This beam links a robot's shoulder to its elbow and swings 65° back, 85° forward. Datum: shoulder axis, arm upright, and the shoulder reducer's face; "out" is away from that reducer.

- Shoulder reducer: 310 mm face, 220 spigot 4 high, 24 M16 threads on 278, an 8 mm dowel hole on 278 at 68° from forward.
- Elbow reducer: 1,225 up, 104 out; 246 face, 140 spigot, 39 M12 threads on 220 and 176, an 8 mm dowel hole on 220 at 150°.
- Balancer eye: 50 thick, radius 58, on a 52 mm pin 225 back, 32 down, 85 out; pulls 45 kN.
- Frame stops: radius 262, 27 inward, at 163° and −38° from forward.
- Upper-arm buffers: radius 215 about the elbow, 73 out, reaching −45° and 239° at the ends of travel.
- A 38 mm cable bundle passes from joint to joint, guarded.

The shoulder's drive peaks at 17,500 N m, and the balancer adds up to 9,800; standing, weight and payload ask 16,000. The load hangs 130 mm inward. Oily press shop. 300 yearly.

The load hangs to one side, so the arm is twisted as well as bent. A closed box resists both, and it can hide the cables. I sand-cast it hollow in ductile iron with 11 mm walls. Near the shoulder the box is about 365 mm deep, and its section modulus is some 1,150 cm³. Drive and balancer together bend it with 27,300 N m at most, which gives only 27,300 / 1,150 = 24 MPa, so stiffness decides the section, not strength.

At each hub the outside is recessed, so that the screws clamp just 32 mm of iron at the shoulder and 30 at the elbow. Windows in the recess walls lead the cables into the box, where two pads carry their holders.

The balancer's eye runs in a 56 mm slot between two 32 mm cheeks. Each bears 22.5 kN / (52 × 32) = 14 MPa. Ribbed pads hold polyurethane buffers for the frame's stops, and plain pads below the elbow meet the upper arm's. The beam narrows toward the elbow, as its bending moment does.

The model, in CadQuery:

```python
"""Lower arm. The origin lies on the shoulder axis, 130 inward of the shoulder reducer's face, which is at y = -130; x is forward, z up, and out is -y."""

import math
import cadquery as cq

WAYS = {"+y": (0, 1, 0), "-y": (0, -1, 0)}
PITCH = {3: 0.5, 4: 0.7, 5: 0.8, 6: 1, 8: 1.25, 10: 1.5, 12: 1.75, 16: 2}
CLEARANCE = {3: 3.4, 4: 4.5, 5: 5.5, 6: 6.6, 8: 9, 10: 11, 12: 13.5, 16: 17.5}


def polar(r, angle, centre=(0, 0)):
    return centre[0] + r * math.cos(math.radians(angle)), centre[1] + r * math.sin(math.radians(angle))


def ring(r, count, start=0, centre=(0, 0)):
    return [polar(r, start + 360 * k / count, centre) for k in range(count)]


def fans(r, middle, count, step):
    """Three groups of holes, 120 degrees apart."""
    return [polar(r, middle + 120 * group + step * (k - (count - 1) / 2)) for group in range(3) for k in range(count)]


def point(level, spot=(0, 0)):
    """A spot is (x, z) across y."""
    return spot[0], level, spot[1]


class Seat:
    """A round machined face or bore, open toward side; lead is the chamfer at its mouth."""

    def __init__(self, side, floor, spot, d, deep, lead=0):
        self.side, self.floor, self.spot = side, floor, spot
        self.d, self.deep, self.lead = d, deep, lead


class Drill:
    """A hole that is drilled, tapped (deep is the thread's length) or reamed."""

    def __init__(self, at, out, d, deep, kind="drill", through=False):
        self.at, self.out, self.d, self.deep = at, out, d, deep
        self.kind, self.through = kind, through

    @property
    def core(self):
        return {"drill": self.d, "ream": self.d - 0.2}.get(self.kind) or round(self.d - PITCH[self.d] + 0.01, 1)

    @property
    def drilled(self):
        return self.deep + (0 if self.through or self.kind == "drill" else 2 if self.kind == "ream" else 2 * PITCH[self.d])


def drills(side, level, spots, d, deep, kind="drill", through=False):
    return [Drill(point(level, spot), WAYS[side], d, deep, kind, through) for spot in spots]


class Screws:
    """A set of socket screws: their heads bear at level, on the -y side of a grip of plates."""

    def __init__(self, d, length, grip, level, spots):
        self.d, self.length, self.grip = d, length, grip
        self.level, self.spots = level, spots

    def clear(self):
        return drills("-y", self.level, self.spots, CLEARANCE[self.d], self.grip, through=True)

    def tapped(self):
        return drills("-y", self.level + self.grip, self.spots, self.d, self.length - self.grip + 2 * PITCH[self.d], "tap")

    def seats(self, d, deep):
        return [Seat("-y", self.level, spot, d, deep) for spot in self.spots]


class Reducer:
    """A two-stage cycloidal reducer: carrier face on z = 0, motor toward +z."""

    def __init__(self, flange_z, case, carrier, pilot):
        self.flange_z, self.case, self.carrier, self.pilot = flange_z, case, carrier, pilot


def marks(*places):
    """Zero marks, each (point, way out): a pair across a joint stands in line when the axis is at 0."""
    return [Drill(at, out, *ZERO_MARK) for at, out in places]


SHOULDER = (350, 780)  # axis 2, ahead of axis 1 and above the floor
LOWER_ARM = 1225  # axis 2 to axis 3
STOCK = 3  # on every machined face of a casting
ZERO_MARK, DOWEL = (4, 2), (8, 24)
REDUCER_2 = Reducer((55, 95), 346, 310, 220)
REDUCER_3 = Reducer((79, 114), 276, 246, 140)
PILOT_HIGH = 4  # of a carrier's spigot
BIG_BUFFER = (50, 30, 10, 14)
LUG_THICK = 1
STOP_R = 262
STOP_Y = -103
ZERO_2_ANGLE = -40
SHOULDER_FACE = -35
TRUNNION, BALANCER_Y, CRANK = (-349, 679), -215, 227
BALANCER_ANGLE = math.degrees(math.atan2(SHOULDER[1] - TRUNNION[1], SHOULDER[0] - TRUNNION[0]))
BALANCER_SPAN = math.dist(SHOULDER, TRUNNION)
EYE_X = BALANCER_SPAN - CRANK
EYE_R = 58
PIN_HEAD = 52
ELBOW = (0, LOWER_ARM)
ARM_SIDE = [(0, 0, 197), (-40, 255, 301), (*ELBOW, 167), (-452, 370, -349)]  # hub, front knee, top hub, rear knee
ARM_CREST = [(0, 0, 150), (-40, 275, 244), (24, LOWER_ARM, 92), (-190, 365, -188)]  # the flat between the bevels
ARM_PARTING, ARM_BEVEL, ARM_OUT, ARM_WALL = -290, -335, -410, 11
HUB_2_FACE = SHOULDER_FACE - REDUCER_2.flange_z[1]
ELBOW_FACE = -120
HUB_3_FACE = ELBOW_FACE - REDUCER_3.flange_z[1]
ARM_FRONT = [(-138, -230), (-138, 330, 300), (-225, 720, 300), (-225, 1420), (-357, 1420), (-362, 1130, 200), (-407, 985, 200), (-407, 290, 200), (-376, 130, 300), (-352, -230)]  # (y, z)
ARM_FRONT_ROOM = [(-149, 60), (-149, 330, 300), (-236, 720, 300), (-236, 1180), (-351, 1180), (-351, 1128, 200), (-396, 983, 200), (-396, 291, 200), (-365, 132, 300), (-360, 60)]
RECESS_2, RECESS_3, HUB_2_GRIP, HUB_3_GRIP = 166, 143, 32, 30
DISC_2, DISC_3 = 118, 73
HUB_2_SCREWS = Screws(16, 60, HUB_2_GRIP, HUB_2_FACE - HUB_2_GRIP, fans(139, BALANCER_ANGLE, 8, 10.5))
HUB_3_SPOTS = fans(110, 90, 9, 11.5) + fans(88, 90, 4, 14)
HUB_3_SCREWS = Screws(12, 50, HUB_3_GRIP, HUB_3_FACE - HUB_3_GRIP, [(x, z + LOWER_ARM) for x, z in HUB_3_SPOTS])
HARNESS_WINDOWS = [((75, 175), -310, 130, 90), ((50, LOWER_ARM - 150), -305, 120, 70)]  # spot, y, long and wide
CRANK_AT = polar(CRANK, 180 + BALANCER_ANGLE)
FORK_R, FORK_HALF, FORK_SLOT = 48, 60, 28
FORK_ROOM = 45  # from the pin to the hub's wall
ARM_STOPS = (88.5, 56.5)  # faces of the pads under the axis 2 buffers
ELBOW_STOPS, ELBOW_STOP_R, ELBOW_STOP_Y = (-53.5, -112.5), 215, -203
ARM_PADS = [((35, 268), 72, 26), ((120, 243), 72, 25), ((48, 503), 0, 28), ((0, 978), 100, 25), ((90, 996), 100, 25), ((48, 967), 0, 30)]  # spot, lean, hole pitch
ARM_PAD_R, ARM_PAD_TOP, HOLDER_FACE = 17, -412, -381
HOLDER_PADS = [ARM_PADS[1], ARM_PADS[4]]  # their screws hold the harness inside the arm
HOLDER_SCREWS = Screws(8, 35, HOLDER_FACE - ARM_PAD_TOP - 7, ARM_PAD_TOP + 7, [polar(s * pitch / 2, lean, spot) for spot, lean, pitch in HOLDER_PADS for s in (-1, 1)])
ARM_EARTH_SCREW = Screws(6, 10, LUG_THICK, HUB_2_SCREWS.level - STOCK - 2 - LUG_THICK, [(14, 16)])
HUB_2_DOWEL, HUB_3_DOWEL, ZERO_3_ANGLE = polar(139, BALANCER_ANGLE + 60), polar(110, 150), 42
ARM_STUDS = [((0, 196), -397), ((52, 260), -408), ((-27, 1021), -402)]  # spot, top
ARM_DIMPLES = [((-120, 1070), 112, -371), ((152, 1078), 92, -386)]  # spot, lean, top


def outline(corners):
    """A closed wire through corners (u, v) or (u, v, radius)."""
    spots, ends = [cq.Vector(c[0], c[1]) for c in corners], []
    for k, corner in enumerate(corners):
        back, ahead = (spots[k - 1] - spots[k]).normalized(), (spots[(k + 1) % len(spots)] - spots[k]).normalized()
        leg = corner[2] / math.tan(back.getAngle(ahead) / 2) if len(corner) > 2 else 0
        ends.append((spots[k] + back * leg, back * -1, spots[k] + ahead * leg))
    return joined(ends)


def belt(circles, inset=0):
    """A wire drawn anticlockwise round circles (u, v, r), as a belt runs; a negative radius bends it inward."""
    spans = []
    for (u0, v0, r0), (u1, v1, r1) in zip(circles, circles[1:] + circles[:1]):
        turn = math.degrees(math.atan2(v1 - v0, u1 - u0) + math.asin((r0 - r1) / math.hypot(u1 - u0, v1 - v0))) - 90
        spans.append((cq.Vector(*polar(r0 - inset, turn, (u0, v0))), cq.Vector(*polar(r1 - inset, turn, (u1, v1)))))
    return joined([(before[1], before[1] - before[0], after[0]) for before, after in zip(spans[-1:] + spans, spans)])


def joined(bends):
    """A wire from bends (start, direction, end) and the straights between them."""
    edges = []
    for (start, way, end), (following, _, _) in zip(bends, bends[1:] + bends[:1]):
        if (end - start).Length > 1e-6:
            edges.append(cq.Edge.makeTangentArc(start, way, end))
        edges.append(cq.Edge.makeLine(end, following))
    return cq.Wire.assembleEdges(edges)


def slot(a, b, r):
    return belt([(*a, r), (*b, r)])


def pad(centre, angle, inner, outer, thick):
    """A radial plate with one face on the angle; the sign of thick says on which side it lies."""
    a, b = polar(inner, angle, centre), polar(outer, angle, centre)
    return outline([a, b, (*polar(thick, angle + 90, b), 4), polar(thick, angle + 90, a)])


def sector(centre, inner, outer, start, end):
    """A curved rib."""
    arcs = [[cq.Vector(*polar(r, a, centre)) for a in (start, (start + end) / 2, end)] for r in (inner, outer)]
    return cq.Wire.assembleEdges([
        cq.Edge.makeThreePointArc(*arcs[0]), cq.Edge.makeLine(arcs[0][2], arcs[1][2]),
        cq.Edge.makeThreePointArc(*arcs[1][::-1]), cq.Edge.makeLine(arcs[1][0], arcs[0][0])])


def across(level):
    """The sketch plane across the y axis."""
    return cq.Plane.named("XZ", (0, level, 0))


def placed(wire, plane):
    """A workplane with the wire drawn on it."""
    return cq.Workplane(plane).newObject([wire.moved(cq.Location(plane))]).toPending()


def prism(wire, start, end):
    """A plate from y = start to end."""
    return placed(wire, across(end)).extrude(end - start)


def disc(r, start, end, centre=(0, 0)):
    """A round plate from y = start to end."""
    return cq.Workplane("XZ", origin=point(end, centre)).circle(r).extrude(end - start)


def blend(levels):
    """A ruled loft through wires, each given as (level, wire)."""
    return cq.Workplane(obj=cq.Solid.makeLoft([wire.moved(cq.Location(across(level))) for level, wire in levels], True))


def spin(profile, at, out=(0, 1, 0), radial=(0, 0, -1)):
    """A revolve of corners (r, level) or (r, level, radius) about the line through a point."""
    plane = cq.Plane(at, radial, cq.Vector(*radial).cross(cq.Vector(*out)))
    return placed(outline(profile), plane).revolve(360, (0, 0), (0, 1))


def boss(r, root, top, spot=(0, 0), edge=2):
    """A round boss with 2 degrees of draft and a rounded edge."""
    return spin([(0, root), (r + abs(top - root) * math.tan(math.radians(2)), root), (r, top, edge) if edge else (r, top), (0, top)], point(0, spot))


def tool(cut):
    """The room that a seat or hole takes out."""
    r = cut.d / 2
    if isinstance(cut, Seat):
        at, out = point(cut.floor, cut.spot), WAYS[cut.side]
        profile = [(0, 0), (r, 0), (r, cut.deep - cut.lead), *([(r + cut.lead, cut.deep)] if cut.lead else []), (0, cut.deep)]
    else:
        at, out, core = cut.at, cut.out, cut.core / 2
        step = [(core, -cut.deep), (core, -cut.drilled)] if cut.drilled > cut.deep else []
        profile = [(0, 0), (r, 0), (r, -cut.deep), *step, (0, -cut.drilled - (0 if cut.through else core * math.tan(math.radians(31))))]
    return spin(profile, at, out, (0, 1, 0) if abs(out[0]) > 1e-6 else (1, 0, 0)).val()


def machine(body, cuts):
    """Seats and faces first, then the holes."""
    for holes in (False, True):
        tools = [tool(cut) for cut in cuts if isinstance(cut, Drill) == holes]
        body = body.cut(cq.Workplane().newObject(tools))
    return body


def dowel_hole(side, level, spot):
    return drills(side, level, [spot], DOWEL[0], DOWEL[1] / 2 + 1, "ream")


def tangent(angle, way):
    """The direction in which a point at that angle moves about a crosswise axis: way 1 is anticlockwise."""
    return point(0, polar(1, angle + 90 * way))


FORK_CENTRE = polar(BALANCER_SPAN, 180 + BALANCER_ANGLE)  # the trunnions, about which the rod eye swings into the fork
FORK_FLOOR = EYE_X + EYE_R + 5


def arm_body(inset, front):
    """The bevelled beam, or with an inset the room inside it."""
    beam = blend([(-120, belt(ARM_SIDE, inset + 16)), (-165, belt(ARM_SIDE, inset + 3)), (ARM_PARTING, belt(ARM_SIDE, inset)), (ARM_BEVEL + inset / 3, belt(ARM_SIDE, inset + 1.2)), (ARM_OUT + inset * 0.8, belt(ARM_CREST, inset / 2))])
    return beam.intersect(placed(outline(front), cq.Plane.named("YZ", (-300, 0, 0))).extrude(650))


def recess(r, plate, floor, spot, centre_r):
    """A hub's recess, with the raised disc in its middle."""
    return spin([(0, floor - 2), (centre_r, floor - 2), (centre_r + 2, floor), (r - 4, floor, 5), (r, plate), (r, ARM_OUT - 20), (0, ARM_OUT - 20)], point(0, spot))


def arm_room():
    lower = recess(RECESS_2, -240, HUB_2_SCREWS.level - STOCK, (0, 0), DISC_2).cut(disc(FORK_FLOOR + 12, -450, -140, FORK_CENTRE))
    room = (
        arm_body(ARM_WALL, ARM_FRONT_ROOM)
        .cut(disc(RECESS_2 + 13, -450, -100))
        .cut(disc(RECESS_3 + 12, -450, -100, ELBOW))
        .union(lower)
        .union(recess(RECESS_3, -290, HUB_3_SCREWS.level - STOCK, ELBOW, DISC_3))
    )
    for (x, z), y, long, wide in HARNESS_WINDOWS:
        room = room.union(cq.Workplane("XY", origin=(x - 15, y, z)).box(long, wide, 130).edges("|Z").fillet(25))
    for spot, lean, _ in HOLDER_PADS:
        room = room.cut(prism(slot(polar(12, lean, spot), polar(-12, lean, spot), 26), ARM_OUT + 8, HOLDER_FACE))
    return room


def arm_skin():
    skin = (
        arm_body(0, ARM_FRONT)
        .union(boss(REDUCER_2.carrier / 2 + 2, -145, HUB_2_FACE + STOCK, edge=0))
        .cut(boss(REDUCER_3.case / 2 + 7, -220, HUB_3_FACE + STOCK, ELBOW, 0))
        .cut(boss(REDUCER_2.pilot / 2 - STOCK - 1, HUB_2_FACE + 6, HUB_2_FACE - 18, edge=6))
        .cut(boss(REDUCER_3.pilot / 2 - STOCK - 1, HUB_3_FACE + 6, HUB_3_FACE - 16, ELBOW, 6))
    )
    for spot, lean, pitch in ARM_PADS:
        ends = polar(pitch / 2, lean, spot), polar(-pitch / 2, lean, spot)
        skin = skin.union(blend([(-396, slot(*ends, ARM_PAD_R + 2)), (ARM_PAD_TOP + 2, slot(*ends, ARM_PAD_R)), (ARM_PAD_TOP, slot(*ends, ARM_PAD_R - 2))]))
    for spot, top in ARM_STUDS:
        skin = skin.union(boss(15, top + 16, top, spot))
    for spot, lean, top in ARM_DIMPLES:
        ends = polar(18, lean, spot), polar(-18, lean, spot)
        skin = skin.union(blend([(-345, slot(*ends, 9)), (top, slot(*ends, 7))]))
    return skin


def arm_casting():
    casting = arm_skin().union(prism(belt([(*CRANK_AT, FORK_R), (0, 0, 165)]), BALANCER_Y - FORK_HALF, BALANCER_Y + FORK_HALF))
    for angle, way in zip(ARM_STOPS, (-1, 1)):
        casting = casting.union(prism(pad((0, 0), angle, STOP_R - 26, STOP_R + 26, way * 22), -142, STOP_Y + 26))
    casting = casting.union(prism(sector((0, 0), STOP_R - 8, STOP_R + 8, ARM_STOPS[1] + 2, ARM_STOPS[0] - 2), -142, STOP_Y + 20))
    for angle, way in zip(ELBOW_STOPS, (-1, 1)):
        casting = casting.union(prism(pad(ELBOW, angle, ELBOW_STOP_R - 18, ELBOW_STOP_R + 18, way * 16), -229, ELBOW_STOP_Y + 17))
    casting = casting.union(prism(sector(ELBOW, ELBOW_STOP_R - 6, ELBOW_STOP_R + 6, ELBOW_STOPS[1] + 2, ELBOW_STOPS[0] - 2), -229, ELBOW_STOP_Y + 12))
    return (
        casting.cut(arm_room())
        .cut(disc(FORK_FLOOR, BALANCER_Y - FORK_SLOT, BALANCER_Y + FORK_SLOT, FORK_CENTRE))
        .cut(disc(EYE_X + FORK_ROOM, ARM_OUT, BALANCER_Y - FORK_HALF, FORK_CENTRE))
    )


ARM_BUFFERS = [(point(STOP_Y, polar(STOP_R, angle)), tangent(angle, way)) for angle, way in zip(ARM_STOPS, (1, -1))]
ARM_PAD_HOLES = [polar(s * pitch / 2, lean, spot) for spot, lean, pitch in ARM_PADS if (spot, lean, pitch) not in HOLDER_PADS for s in (-1, 1)]
ARM_CUTS = [
    Seat("+y", HUB_2_FACE, (0, 0), REDUCER_2.carrier + 12, 6), Seat("+y", HUB_2_FACE - PILOT_HIGH - 1, (0, 0), REDUCER_2.pilot, PILOT_HIGH + 1, 1),
    Seat("+y", HUB_3_FACE, ELBOW, REDUCER_3.case + 8, 6), Seat("+y", HUB_3_FACE - PILOT_HIGH - 1, ELBOW, REDUCER_3.pilot, PILOT_HIGH + 1, 1),
    *HUB_2_SCREWS.seats(25, 6), *HUB_3_SCREWS.seats(20, 6), *HUB_2_SCREWS.clear(), *HUB_3_SCREWS.clear(),
    Seat("-y", BALANCER_Y - FORK_SLOT + 1, CRANK_AT, PIN_HEAD, FORK_HALF - FORK_SLOT + 1, 0.5),
    Seat("+y", BALANCER_Y + FORK_HALF - 2, CRANK_AT, PIN_HEAD + 6, 4), Seat("+y", BALANCER_Y + FORK_SLOT - 1, CRANK_AT, PIN_HEAD, FORK_HALF - FORK_SLOT - 1, 0.5),
    *HOLDER_SCREWS.seats(15, HOLDER_SCREWS.level - ARM_PAD_TOP), *HOLDER_SCREWS.clear(), *ARM_EARTH_SCREW.tapped(),
    *dowel_hole("+y", HUB_2_FACE, HUB_2_DOWEL), *dowel_hole("+y", HUB_3_FACE, (HUB_3_DOWEL[0], HUB_3_DOWEL[1] + LOWER_ARM)),
    *marks(*[(point(y, polar(r, angle, hub)), point(0, polar(1, angle))) for y, r, angle, hub in ((-170, ARM_SIDE[0][2] - 2, ZERO_2_ANGLE, (0, 0)), (-235, ARM_SIDE[2][2], ZERO_3_ANGLE, ELBOW))]),
    *drills("-y", BALANCER_Y - FORK_HALF, ring(35, 2, 90 + BALANCER_ANGLE, CRANK_AT), 5, 10, "tap"),
    *drills("-y", ARM_PAD_TOP, ARM_PAD_HOLES, 8, 10, "tap"), *[Drill(at, out, BIG_BUFFER[2], BIG_BUFFER[3] + 3, "tap") for at, out in ARM_BUFFERS]]

result = machine(arm_casting(), ARM_CUTS)
```
